Three times in each servo, a hardened 2.97 mm shaft ends in a glass-filled nylon housing and needs something better than plastic to bear on. That makes 60,000 a year of one common part.

The moulded pockets are 4.95 mm across and 2.6 or 2.9 mm deep. The end face of a steel gear runs 3.1 mm above each pocket's floor and must rub on our part, not on the housing, with 0.1 mm of end play. The worst of the three places sees 450 N sideways when the servo stalls, for 2 s. Shafts are entered blind when the housing closes. There is grease, and the air is at 40 °C. It must stay put in its pocket.

On its own the shaft would press on the nylon with 450 / (3 × 2.6) = 58 MPa. A bush 5 mm across spreads that to 35 MPa and gives the shaft a metal bore.

Brass runs well against hardened steel with grease and turns fast from rod, which counts at 60,000 a year. The bore is reamed to 3 mm, 0.03 over the shaft.

The length is 3 mm. That fills the 3.1 mm up to the gear less its end play, and makes the bush stand proud of either pocket, so the gear rubs on brass. A knurl outside, 5 mm over its crests, bites into the 4.95 mm pocket and keeps the bush from turning or creeping out.

The two ends differ: one has a 0.3 mm chamfer outside to enter the pocket, the other a lead-in at the bore to catch the shaft.

The model, in CadQuery:

```python
"""Bush. Knurled outside, to grip in its moulded pocket; drawn plain at the knurl's crests."""

import cadquery as cq

LEAD_IN = 0.3
JOURNAL_D = 3  # reamed, 0.03 over the shaft
BUSH_D = 5
BUSH_L = 3

bush = (
    cq.Workplane("XY")
    .circle(BUSH_D / 2)
    .extrude(BUSH_L)
    .faces("<Z")
    .edges()
    .chamfer(LEAD_IN)
    .faces(">Z")
    .workplane()
    .hole(JOURNAL_D)
    .faces(">Z")
    .edges(cq.selectors.RadiusNthSelector(0))
    .chamfer(LEAD_IN)
)

result = bush
```
